Four battery lights on a robot's circuit board have to show on its sloping tail, as four separate dots. Taking the board's top face as datum, the lights sit in a row at 4 mm spacing, each under a 1.66 mm hole in the roof, whose inner face is 3.3 mm up and outer face 5.7 mm up on the row's line, falling 16° toward the tail. The joint must keep out dust and water jets (IP65), the lights themselves need 1.2 mm of height, and 20,000 sets a year are wanted.

Four loose pins this small would be slow to fit, so I join them on one bar that is placed and bonded in a single step. Clear PC is moulded with the pins in the core and a polished cavity under the bar, where the light enters.

The bar starts 1.2 mm above the board to clear the lights and is 1.5 mm thick, which leaves a little room for adhesive under the sloping roof. It is 14.6 mm long and 2.6 mm wide, wider than the holes, so it cannot be pushed through and has a face to bond. The adhesive must run unbroken round every pin to keep dust and jets out.

The pins taper from about 1.55 to 1.5 mm and so enter the 1.66 mm holes freely. Their ends are cut to the roof's slope and finish flush when a flat stop against the roof's outer face holds them while the adhesive cures. The bar is no stop: pushed up until its tail edge meets the roof, it would leave them about 0.2 mm proud. The price of the shared bar is that some light leaks to the neighbouring dots.

CAD program (FreeCAD, mm):

```python
"""Tail light pipe. Four light pipes on one bar, for the battery gauge

The board's top face is at z = 59.6 (MAIN_TOP) and the row of lights at y = 41.5; y points to the tail, z up.
"""

import math
import FreeCAD as App
import Part
from FreeCAD import Vector

ROOF_Z = 70.7
EDGE_X = 21
EDGE = [(20, ROOF_Z), (51, 62)]  # the roof's slope above the lights
CROWN = 0.6  # how far the slope bulges in the middle
TAIL_LIGHT_XS, TAIL_LIGHT_Y, TAIL_LIGHT_D = (-6, -2, 2, 6), 41.5, 1.5  # battery gauge
MAIN_T = 1
MAIN_Z = 58.6
MAIN_TOP = MAIN_Z + MAIN_T
UP = Vector(0, 0, 1)


def tan(degrees):
    return math.tan(math.radians(degrees))


def pin(at, way, length, d, draft=0.6):
    """A round boss or core pin, d across at `at`, that narrows along `way` (it widens if the draft is negative)."""
    return Part.makeCone(d / 2, d / 2 - length * tan(draft), length, at, way)


def side_outline(x, crown):
    """The outline at x of the space under the roof's slope, with the slope moved out by crown."""
    (y0, z0), (y1, z1) = EDGE
    rise = crown * math.hypot(y1 - y0, z1 - z0) / (y1 - y0)
    return Part.makePolygon([
        Vector(x, y0, MAIN_TOP),
        Vector(x, y1, MAIN_TOP),
        Vector(x, y1, z1 + rise),
        Vector(x, y0, z0 + rise),
        Vector(x, y0, MAIN_TOP),
    ])


def skin():
    """The body above the lights, crowned across."""
    outlines = [side_outline(-EDGE_X, 0), side_outline(0, CROWN), side_outline(EDGE_X, 0)]
    return Part.makeLoft(outlines, True, False)


def bar(z, height, width, taper):
    """The bar with round ends that joins the pipes; it narrows upwards."""
    x0, x1 = TAIL_LIGHT_XS[0], TAIL_LIGHT_XS[-1]
    r0 = width / 2
    r1 = r0 - height * tan(taper)
    profile = Part.makePolygon([
        Vector(x0, TAIL_LIGHT_Y - r0, z),
        Vector(x0, TAIL_LIGHT_Y + r0, z),
        Vector(x0, TAIL_LIGHT_Y + r1, z + height),
        Vector(x0, TAIL_LIGHT_Y - r1, z + height),
        Vector(x0, TAIL_LIGHT_Y - r0, z),
    ])
    middle = Part.Face(profile).extrude(Vector(x1 - x0, 0, 0))
    ends = []
    for x, turn in ((x0, 90), (x1, -90)):
        at = Vector(x, TAIL_LIGHT_Y, z)
        ends.append(Part.makeCone(r0, r1, height, at, UP, 180).rotated(at, UP, turn))
    return middle.multiFuse(ends).removeSplitter()


body = skin()
pipes = []
for x in TAIL_LIGHT_XS:
    pipe = pin(Vector(x, TAIL_LIGHT_Y, MAIN_TOP + 2), UP, 7, TAIL_LIGHT_D + 0.06)
    pipes.append(pipe.common(body).Solids[0])

comb = bar(MAIN_TOP + 1.2, 1.5, 2.6, 2).multiFuse(pipes).removeSplitter()

result = comb
Part.show(result)
```
